A small radio box on a cleanroom rack needs a removable front. The box is 105 mm wide and 180 high outside, with 5 mm corners. Counted from its middle, four M3 threaded inserts lie at ±46 across and ±83.5 up. A camera module snaps into the front from outside, centred 10 mm left and 74 up. Its body is 28 × 16 mm, its rim 32 × 20, and its barbs catch behind a wall 3 mm thick. The front carries only that camera and gets wiped with mild detergent; it comes off when the battery inside is changed. Fifty a year.

The camera's barbs settle the thickness at 3 mm, and the box settles the outline. For fifty a year I print it in PETG, which is tough enough for screws that are undone now and then.

Four 3.4 mm holes match the inserts. The camera's opening is 28.3 × 16.3 mm, which leaves 0.3 mm of play and still lets the barbs catch. A field of 84 × 140 mm below the camera is sunk by 0.5 mm; it ends 3 mm short of the camera's rim, so the rim sits on a level face. The outer edge has a 1 mm chamfer, kinder to hands and cloths. Printed with its face up, the lid lies flat on its back, and neither the sunk field nor the chamfer needs support.

CAD program (CadQuery, mm):

```python
"""Box lid."""

import cadquery as cq

PANEL_PLAY = 0.3                                       # on the size of each cut-out
BOX_W = 105
BOX_H = 180
BOX_WALL = 3
BOX_R = 5
LID_PANEL, LID_PANEL_AT, LID_SUNK = (84, 140), (0, -9), 0.5  # the sunk field below the camera
LID_HOLES = [(x, z) for x in (-46, 46) for z in (-83.5, 83.5)]
BOX_CAMERA = (-10, 74)
BOX_CAMERA_CUT = (28, 16)
CLEAR = {3: 3.4, 4: 4.5, 5: 5.5, 6: 6.6, 8: 9}


def played(size):
    return size[0] + PANEL_PLAY, size[1] + PANEL_PLAY


sunk_field = (
    cq.Workplane("XY", origin=(*LID_PANEL_AT, BOX_WALL - LID_SUNK))
    .rect(*LID_PANEL)
    .extrude(LID_SUNK)
    .edges("|Z")
    .fillet(BOX_R)
)

result = (
    cq.Workplane("XY")
    .rect(BOX_W, BOX_H)
    .extrude(BOX_WALL)
    .edges("|Z")
    .fillet(BOX_R)
    .faces(">Z")
    .edges()
    .chamfer(1)
    .cut(sunk_field)
    .faces(">Z")
    .workplane(origin=(0, 0, 0))
    .pushPoints(LID_HOLES)
    .hole(CLEAR[3])
    .faces(">Z")
    .workplane(origin=(0, 0, 0))
    .center(*BOX_CAMERA)
    .rect(*played(BOX_CAMERA_CUT))
    .cutThruAll()
)
```
